Torso, neck and head of a serving robot's figure, 200 a year, carrying no tray load. Heights are from the floor, depths from the neck's axis. At 875 it fits over a ring 144 across, centred 2 ahead. Three screw heads, 13 across and 88 to 93.5 from the ring's axis, hold it at 890: one in front, two 28 degrees either side of the back. A 176 x 124 screen with an 80 x 60 box behind it sits on the back, 1,066 high and 92 behind, on M3 screws 156 x 106 apart; four arm screws within 55 of its centre must be reached there. The arms meet it on flats 276 apart; their brackets need 80 of passage at 1,076, 13 ahead, and a screw head 9.5 across lies at 1,015, 20 ahead. A domed visor, 202 x 133, inside radius 131.6, hangs on four 12 mm magnets over two lamp boards, 40 x 68, 84 apart.

Moulded as one hollow piece, the figure needs no joint at the neck, where a seam would show. Rotational moulding in nylon does this with one affordable mould. A wall of 3.5 suits a shell that carries only itself, a screen and a visor, and it is painted.

After moulding it needs only round holes, cut in a jig, and a routed waist. The waist opening, 145, clears the ring by 0.5 all round. Three holes of 13.5 take the screw heads, which lie in the wall and hold the shell without clamping it. The rear two stand out by up to 2 at one edge; the next shorter screws, 4 less, would hardly reach the wall. In the back a 116 hole passes the screen's box and gives access to the arm screws, and a raised pad makes a flat seat on a curved back.

The sides are moulded flat at 138 from the middle, with an 88 hole for each bracket. The head is a ball of radius 132 with a shallow rebate for the visor. Holes of 76 behind it pass the lamp boards, and four of 12.2 take the magnets.

CAD program (CadQuery, mm):

```python
"""Upper body."""

import math
import cadquery as cq

SIDES = (1, -1)  # the robot's left (+x) and right; it faces -y
INSERT_HOLE = {3: 4, 4: 6.5}  # for heat-set inserts, by thread size
BOND = 0.1  # glue line
WAIST_Z = 875
WAIST_Y = -2
TORSO_ROWS = [(WAIST_Z, 99, -94, 85, 0, 2.3, 2.3), (890, 101, -96, 86, 0, 2.3, 2.3), (910, 95, -93, 80, 0, 2.3, 2.3), (940, 110, -106, 78, 0, 2.4, 2.7), (972, 130, -125, 79, 0, 2.4, 3), (1010, 144, -142, 81, 0, 2.5, 3.2),
              (1045, 149, -146, 82, 0, 2.5, 3.2), (1090, 150, -126, 83, 0, 2.6, 3.2), (1130, 151, -98, 80, 0, 2.7, 3), (1158, 149, -77, 71, 0, 2.7, 2.7), (1170, 134, -68, 65, 0, 2.4, 2.4), (1178, 93, -60, 58, 0, 2.1, 2.1),
              (1187, 61, -54, 53, 0, 2, 2), (1203, 49, -49, 49, 0, 2, 2), (1226, 49, -49, 49, 0, 2, 2), (1240, 56, -56, 56, 0, 2, 2), (1250, 65, -65, 65, 0, 2, 2), (1264, 72, -72, 72, 0, 2, 2)]
BODY_WALL = 3.5
ARMHOLE_X = 138
HEAD_Z, HEAD_R = 1366, 132
EAR_R, EAR_X, EAR_RISE, EAR_BLEND = 58, 97, 6, 45
VISOR_TOP, VISOR_BOTTOM, VISOR_HALF, VISOR_BOW, VISOR_CORNER = 60, -73, 101, 7, 22  # from the head's middle
VISOR_SUNK = 0.6
EYE_HOLE = 76
VISOR_R = HEAD_R - VISOR_SUNK + 2 * BOND  # inside
MAGNET = (12, 2)
MAGNET_AT = (70, 46)
EYE_X = 42
PAD, PAD_Y, PAD_Z = (190, 144, 14), 92, 1066  # raised for the screen
PAD_CHIN = (140, 56)  # it runs on under the screen, narrowing with the back: width at its foot, and height
SCREEN_HOLE = 116
SCREEN_SCREWS = [(s * 78, v) for s in SIDES for v in (-53, 53)]
SHOULDER_Z, SHOULDER_HOLE, SHOULDER_HOLE_Y = 1076, 88, -13  # in torso and arm, 3.5 clear of the bracket
ARM_SPACER_AT = (-20, 1015)
ARM_SCREW_HOLE = 14
WAIST_PIN_Z, WAIST_PIN_TURNS, WAIST_PIN_HOLE = 890, (-90, 62, 118), 13.5  # the screw heads lie in the wall; the rear two stand out by up to 2 at one edge, where the back curves away
WAIST_RING_D = 144


def curve(rows, steps):
    """Gives the row at any distance along rows that lie these steps apart, on curves that never overshoot them."""
    rates = [[(v - u) / h for u, v in zip(a, b)] for a, b, h in zip(rows, rows[1:], steps)]
    slopes = [rates[0], *([2 * p * q / (p + q) if p * q > 0 else 0 for p, q in zip(a, b)] for a, b in zip(rates, rates[1:])), rates[-1]]
    run = [sum(steps[:k]) for k in range(len(steps) + 1)]

    def row_at(s):
        k = min(max(sum(r <= s for r in run) - 1, 0), len(steps) - 1)
        h, t = steps[k], (s - run[k]) / steps[k]
        return [(1 + 2 * t) * (1 - t) ** 2 * a + t * (1 - t) ** 2 * h * p + t * t * (3 - 2 * t) * b + t * t * (t - 1) * h * q for a, b, p, q in zip(rows[k], rows[k + 1], slopes[k], slopes[k + 1])]
    return row_at


def even(rows, count):
    """So many rows at even steps."""
    steps = [math.hypot(b[0] - a[0], max(abs(v - u) for u, v in zip(a[1:], b[1:]))) for a, b in zip(rows, rows[1:])]
    row_at = curve(rows, steps)
    return [row_at(sum(steps) * k / (count - 1)) for k in range(count)]


def oval(centre, spokes, fullness, count, start=0.5):
    """Points round a section. spokes: from its centre to its four extremes, in turn; fullness: of the first two quarters and of the others."""
    points = []
    for k in range(count):
        turn = 2 * math.pi * (k + start) / count - math.pi / 2
        c, s = math.cos(turn), math.sin(turn)
        n = fullness[s < 0]
        reach = spokes[0 if c > 0 else 2] * abs(c) + spokes[1 if s > 0 else 3] * abs(s)
        points.append(centre + reach * (1 / (abs(c) ** n + abs(s) ** n) ** (1 / n)))
    return points


def trunk_section(z, half, front, back, widest, *fullness, count=28, start=0.5):
    spokes = (cq.Vector(half, 0, 0), cq.Vector(0, front - widest, 0), cq.Vector(-half, 0, 0), cq.Vector(0, back - widest, 0))
    return oval(cq.Vector(0, widest, z), spokes, fullness, count, start)


def inset(sections, wall):
    """The sections of the room inside a shell of even wall."""
    last, out = len(sections) - 1, []
    middles = [sum(points, cq.Vector()) * (1 / len(points)) for points in sections]
    for i, (points, middle) in enumerate(zip(sections, middles)):
        normals = [(sections[min(i + 1, last)][k] - sections[max(i - 1, 0)][k]).cross(points[(k + 1) % len(points)] - points[k - 1]).normalized() for k in range(len(points))]
        depth = math.copysign(wall, sum(n.dot(p - middle) for n, p in zip(normals, points)))
        moved = [p - n * depth for p, n in zip(points, normals)]
        if i in (0, last):  # the ends stay flat
            axis = (points[0] - middle).cross(points[len(points) // 4] - middle).normalized()
            lift = math.copysign(wall, axis.dot(middles[1 if i == 0 else i - 1] - middle))
            moved = [q + axis * (lift - (q - middle).dot(axis)) for q in moved]
        out.append(moved)
    return out


def lofted(sections, wall):
    return cq.Solid.makeLoft([cq.Wire.assembleEdges([cq.Edge.makeSpline(points, periodic=True, parameters=list(range(len(points) + 1)))]) for points in inset(sections, wall)])


def visor_outline(grow=0):
    """Straight at the brow; its sides and its chin bow out."""
    half, top, bottom = VISOR_HALF + grow, VISOR_TOP + grow, VISOR_BOTTOM - grow
    x, z = half - VISOR_BOW, bottom + VISOR_BOW
    return (
        cq.Sketch()
        .segment((x, top), (-x, top))
        .arc((-x, top), (-half, (top + z) / 2), (-x, z))
        .arc((-x, z), (0, bottom), (x, z))
        .arc((x, z), (half, (top + z) / 2), (x, top))
        .assemble()
        .reset()
        .vertices()
        .fillet(VISOR_CORNER + grow)
    )


def pad_outline(grow=0):
    side = [(PAD_CHIN[0] / 2, -PAD[1] / 2 - PAD_CHIN[1]), (PAD[0] / 2, -PAD[1] / 2), (PAD[0] / 2, PAD[1] / 2)]
    corners = [*side, *[(-x, y) for x, y in reversed(side)]]
    outline = cq.Wire.makePolygon([cq.Vector(x, y, 0) for x, y in corners], close=True)
    outline = outline.fillet2D(PAD[2], outline.Vertices())
    if grow:
        outline = outline.offset2D(grow)[0]
    return cq.Sketch().face(outline)


MAGNET_WAYS = [cq.Vector(s * MAGNET_AT[0], -math.sqrt(VISOR_R ** 2 - MAGNET_AT[0] ** 2 - MAGNET_AT[1] ** 2), t * MAGNET_AT[1]) * (1 / VISOR_R) for s in SIDES for t in SIDES]  # from the head's middle
MAGNET_HOLE = MAGNET[0] + 2 * BOND


def head_body(wall=0):
    head = cq.Workplane().sphere(HEAD_R - wall).rotate((0, 0, 0), (0, 1, 0), 90).rotate((0, 0, 0), (1, 0, 0), 45)
    for s in SIDES:
        ear = cq.Workplane().sphere(EAR_R - wall).rotate((0, 0, 0), (0, 0, 1), 90 + s * 90)
        head = head.union(ear.translate((s * EAR_X, 0, EAR_RISE)))
    head = head.edges().filter(lambda e: abs(e.Center().x) > EAR_X).fillet(EAR_BLEND + wall)
    if not wall:
        # the visor's rebate
        core = cq.Workplane().sphere(HEAD_R - VISOR_SUNK).rotate((0, 0, 0), (0, 1, 0), 90)
        rebate = cq.Workplane("XZ").placeSketch(visor_outline(0.3)).extrude(2 * HEAD_R).cut(core)
        head = head.cut(rebate)
    return head


def upper_body(wall=0):
    rows = even([(WAIST_Z - 6, 97, -92, 84, *TORSO_ROWS[0][4:]), *TORSO_ROWS], 46)
    room = cq.Workplane(origin=(0, 0, WAIST_Z + wall)).box(2 * (ARMHOLE_X - wall), 400, 500, centered=(True, True, False))
    pad = (
        cq.Workplane("XZ", origin=(0, PAD_Y - wall, PAD_Z))
        .placeSketch(pad_outline(-wall))
        .extrude(50, taper=-12)
        .faces(">Y")
        .edges()
        .fillet(5 - wall)
    )
    # the pad is blended into the back where its flanks meet it
    return (
        cq.Workplane(obj=lofted([trunk_section(*row) for row in rows], wall))
        .intersect(room)
        .union(pad)
        .edges(cq.selectors.BoxSelector((-125, 40, 900), (125, 85, 1170), boundingbox=True))
        .fillet(4 + wall)
        .union(head_body(wall).translate((0, 0, HEAD_Z)))
    )


shell = upper_body().cut(upper_body(BODY_WALL))
shell = shell.cut(cq.Workplane(origin=(0, WAIST_Y, WAIST_Z)).circle(WAIST_RING_D / 2 + 0.5).extrude(BODY_WALL + 3, both=True))

# behind the visor, for the eyes' lamps
shell = shell.cut(cq.Workplane("XZ", origin=(0, -40, HEAD_Z)).rarray(2 * EYE_X, 1, 2, 1).circle(EYE_HOLE / 2).extrude(HEAD_R))

shell = shell.cut(
    cq.Workplane("XZ", origin=(0, PAD_Y, PAD_Z))
    .circle(SCREEN_HOLE / 2)
    .pushPoints(SCREEN_SCREWS)
    .circle(INSERT_HOLE[3] / 2)
    .extrude(BODY_WALL + 2, both=True)
)

for s in SIDES:
    shell = shell.cut(
        cq.Workplane("YZ", origin=(s * ARMHOLE_X, 0, 0))
        .pushPoints([(SHOULDER_HOLE_Y, SHOULDER_Z)])
        .circle(SHOULDER_HOLE / 2)
        .pushPoints([ARM_SPACER_AT])
        .circle(ARM_SCREW_HOLE / 2)
        .extrude(BODY_WALL + 3, both=True)
    )

for way in MAGNET_WAYS:
    plane = cq.Plane(origin=cq.Vector(0, 0, HEAD_Z) + way * HEAD_R, normal=way)
    shell = shell.cut(cq.Workplane(plane).circle(MAGNET_HOLE / 2).extrude(-(BODY_WALL + 3)))

for turn in WAIST_PIN_TURNS:
    pin = cq.Workplane("YZ").circle(WAIST_PIN_HOLE / 2).extrude(WAIST_RING_D)
    shell = shell.cut(pin.rotate((0, 0, 0), (0, 0, 1), turn).translate((0, WAIST_Y, WAIST_PIN_Z)))

result = shell
```
